We need a support that spans an opening in a robot's base plate and takes the upward push of a wheel's suspension. Datum: the plate's top face, at the middle of the opening, y along it.

- The opening is 106 mm long (y ±53). The suspension arm rises through it.
- The plate has 6.6 mm holes at x ±12, y ±75.
- An M8 spring rod stands at y −27 and the M6 stud of a bump stop at y +15, both at x 0. Both bear against a level face 50 mm above the plate.
- At full travel the rod pushes up with 137 N and the stop with 122 N. Allow three times that for sills.
- Room across: 28 mm to one side of the middle, 31 mm to the other.

Indoor use, dry. 240 a year.

The load is an upward push between two feet, so a hat-shaped strip does the job in one piece: laser-cut S235, bent four times and zinc-plated. A milled block would waste most of its metal.

The underside of the top is 50 mm up, where rod and stop need it. The legs stand 106 mm apart inside, which leaves the whole opening to the arm. Width is 46 mm, within the room on both sides.

Thickness follows from the tripled loads, 411 and 366 N. Taken as a simple beam between the legs, the top sees about 13,500 N mm at the stop's hole. With 4 mm sheet that is 13,500 / (39.4 × 4² / 6) = 128 MPa, against a yield of 235.

Each foot runs 30 mm beyond its leg, so the screws at y ±75 stand clear of the bends. All bends have a 4 mm inside radius, equal to the sheet. The holes are 9 mm for the rod and 6.6 mm for the stud and the four screws.

The model, in CadQuery:

```python
"""Spring bridge. Spans the swing arm's notch and carries the rod and the bump buffer; the origin lies on the plate."""

import cadquery as cq

CLEAR = {2: 2.4, 3: 3.4, 4: 4.5, 5: 5.5, 6: 6.6, 8: 9}  # clearance holes for screws
PLATE_Z = 110
PLATE_T = 4
PLATE_TOP = PLATE_Z + PLATE_T
SWING_W = 46
SPRING_Y = 10
BRIDGE_T, BRIDGE_TOP, BRIDGE_FOOT, BRIDGE_BOLT = 4, 168, 34, (12, 22)
SWING_NOTCH = (124, -16, 90)

BRIDGE_Y, BRIDGE_SPAN = sum(SWING_NOTCH[1:]) / 2, SWING_NOTCH[2] - SWING_NOTCH[1]
BRIDGE_HOLES = (2 * BRIDGE_BOLT[0], BRIDGE_SPAN + 2 * BRIDGE_BOLT[1])
BUMP_STUD = (6, 18)
BUMP_Y = 52

y, top = BRIDGE_SPAN / 2, BRIDGE_TOP - BRIDGE_T - PLATE_TOP
inner = [(y + BRIDGE_FOOT, 0), (y, 0), (y, top)]
outer = [(y + BRIDGE_T, top + BRIDGE_T), (y + BRIDGE_T, BRIDGE_T), (y + BRIDGE_FOOT, BRIDGE_T)]


def bends(*corners):
    """Picks the edges along x at these corners (y, z), on both sides of the bridge."""
    return lambda e: (round(abs(e.Center().y), 3), round(e.Center().z, 3)) in corners


bridge = (
    cq.Workplane("YZ")
    .polyline(
        [
            *inner,
            *[(-y, z) for y, z in reversed(inner)],
            *[(-y, z) for y, z in reversed(outer)],
            *outer,
        ]
    )
    .close()
    .extrude(SWING_W / 2, both=True)
)
bridge = bridge.edges("|X").filter(bends(inner[1], outer[0])).fillet(2 * BRIDGE_T)
bridge = bridge.edges("|X").filter(bends(inner[2], outer[1])).fillet(BRIDGE_T)

result = (
    bridge.faces(">Z")
    .workplane(origin=(0, 0, 0))
    .pushPoints([(0, SPRING_Y - BRIDGE_Y)])
    .hole(CLEAR[8])
    .pushPoints([(0, BUMP_Y - BRIDGE_Y)])
    .hole(CLEAR[BUMP_STUD[0]])
    .rarray(*BRIDGE_HOLES, 2, 2)
    .hole(CLEAR[6])
)
```
